Job: the roll-control surface at the rear of a small aircraft's right wing. Place x outward from the inner end of its bay, y from the wing's leading edge, z from the flat underside.

- The bay is 330 mm long. The surface continues the wing to its trailing edge at y 160. The upper side falls at 13° near the rear and ends 1.1 mm above the underside.
- It turns ±20° on a 2 mm carbon rod at y 120, z 5.1. The fixed wall ahead ends at y 114, the wing's skins at y 116.5.
- A fixed hinge rib, 3 mm thick, holds the rod at x 172 and reaches 3.6 mm round it.
- The servo's rod ends in a fork with a 1.9 mm gap and a 2 mm pin, at x 6 and 12 mm above the hinge. The servo stalls at 0.5 N m on a 12 mm arm.
- The aircraft may stand at 70 °C. The wing's length is set by carbon, which hardly grows.
- 200 a year.

Heat sets the length. Nylon grows about 0.1 mm per metre and kelvin, so 327 mm gain 1.6 mm over 50 K. I leave 1.5 mm at each end of the bay.

The front is a 5.1 mm radius about the hinge, so the gap to the wing stays the same as it turns. Behind that the surface is a hollow shell of 0.9 mm. Sintered PA12 can close such a shell and grow the horn with it; a 4.2 mm hole along the inside lets the powder out.

The horn is 1.6 mm thick and 12 mm high, so the aileron turns as far as the servo. At stall it takes 0.5 / 0.012 = 42 N, and the shell is solid next to it.

A slot of 3.6 mm clears the hinge rib, with solid walls on both sides. Hinge and horn holes are reamed to 2.03 to keep play small.

CAD program (CadQuery, mm):

```python
"""Right aileron. Here x starts at the aircraft's middle and outward is -x: the bay's inner end lies at x = -430. y and z are as in the brief."""

from math import cos, radians, sin, tan
import cadquery as cq

RUN = 0.03
CHORD = 160
BEND_FLAT = 0.6
WING_ARCS = [(100, 6), (12, 19), (2.2, 105), (20, 22), (50, 16), (110, 12), (365, 13)]  # radius and angle, from the underside round the nose
AILERON_X = (430, 760)
HINGE = (120, 5.1)
HINGE_ROD = 2
AILERON_END_GAP = 1.5  # room for the nylon to grow in the heat
HINGE_RIB_X = 602
HINGE_RIB_T = 3
WING_SERVO = (432.3, 90, 6.6)
ARM_R, ARM_T, ARM_PLANE, HORN_D, CLEVIS_PIN = 12, 1.6, 3.7, 5, 2
SHELL_T = 0.9
HORN_HOLE, HINGE_BORE = CLEVIS_PIN + RUN, HINGE_ROD + RUN


def about(middle, size):
    return middle - size / 2, middle + size / 2


def boss(start, d, length):
    """A cylinder along x; a negative length runs towards -x."""
    return cq.Workplane("YZ", origin=start).circle(d / 2).extrude(length)


def lead_in(start, d, lead):
    """A lead-in or countersink of 90 degrees, narrowing towards -x."""
    return cq.Workplane(obj=cq.Solid.makeCone(d / 2 + lead, d / 2, lead, cq.Vector(*start), cq.Vector(-1, 0, 0)))


def wing_back(y, inset=0):
    """A point of the straight run from the last arc to the trailing edge."""
    point, heading, nose = cq.Vector(0, 0, 0), 0, 0
    outward = lambda angle: cq.Vector(-sin(radians(angle)), -cos(radians(angle)), 0)
    for radius, angle in WING_ARCS:
        centre = point - outward(heading) * radius
        if heading < 90 < heading + angle:
            nose = centre.x - radius
        heading += angle
        point = centre + outward(heading) * radius + outward(heading + 90) * BEND_FLAT
    start = centre + outward(heading) * (radius - inset) - cq.Vector(nose, 0, 0)
    return y, start.y - (y - start.x) * tan(radians(heading - 180))


def aileron_body(x, inset, end):
    """The aileron's section, inset from the outside, extruded between two values of x."""
    radius, fall = HINGE[1] - inset, radians(WING_ARCS[-1][1])
    crown = (HINGE[0] + radius * sin(fall), HINGE[1] + radius * cos(fall))
    return (
        cq.Workplane("YZ", origin=(x[0], 0, 0))
        .moveTo(HINGE[0], inset)
        .lineTo(end, inset)
        .lineTo(*wing_back(end, inset))
        .lineTo(*crown)
        .threePointArc((HINGE[0] - radius, HINGE[1]), (HINGE[0], inset))
        .close()
        .extrude(x[1] - x[0])
    )


def make_left_aileron():
    start, end = AILERON_X[0] + AILERON_END_GAP, AILERON_X[1] - AILERON_END_GAP
    slot = about(HINGE_RIB_X, HINGE_RIB_T + 0.6)
    horn, (y, z) = about(WING_SERVO[0] + ARM_PLANE, ARM_T), HINGE

    part = aileron_body((start, end), 0, CHORD)
    part = part.union(
        cq.Workplane("YZ", origin=(horn[0], 0, 0))
        .polyline([(y + 1, z + 3), (y + 13, z + 1), (y + 2, z + ARM_R + 1), (y - 2.2, z + ARM_R - 0.5)])
        .close()
        .extrude(ARM_T)
    )
    part = part.union(boss((horn[0], y, z + ARM_R), HORN_D, ARM_T))

    for near, far in ((horn[1] + 1, slot[0] - 2), (slot[1] + 2, end - 3)):
        part = part.cut(aileron_body((near, far), SHELL_T, CHORD - 9))
    part = part.cut(
        cq.Workplane("YZ", origin=(slot[0], 0, 0))
        .moveTo(y - 0.8, 5.5)
        .rect(10.4, 13)
        .extrude(slot[1] - slot[0])
    )

    # reamed at both ends
    part = part.cut(boss((end, y, z), HINGE_BORE, start - end))
    part = part.cut(lead_in((end, y, z), HINGE_BORE, 0.4))
    part = part.cut(boss((slot[0] - 2, y, z), HINGE_ROD + 0.3, slot[1] - slot[0] + 4))
    part = part.cut(lead_in((horn[1] + 1, y, z), HINGE_BORE, 0.8))
    part = part.cut(boss((start, y + 8, 4.2), 4.2, end - start))  # lets the powder out
    return part.cut(boss((horn[0], y, z + ARM_R), HORN_HOLE, ARM_T))


result = make_left_aileron().mirror("YZ")
```
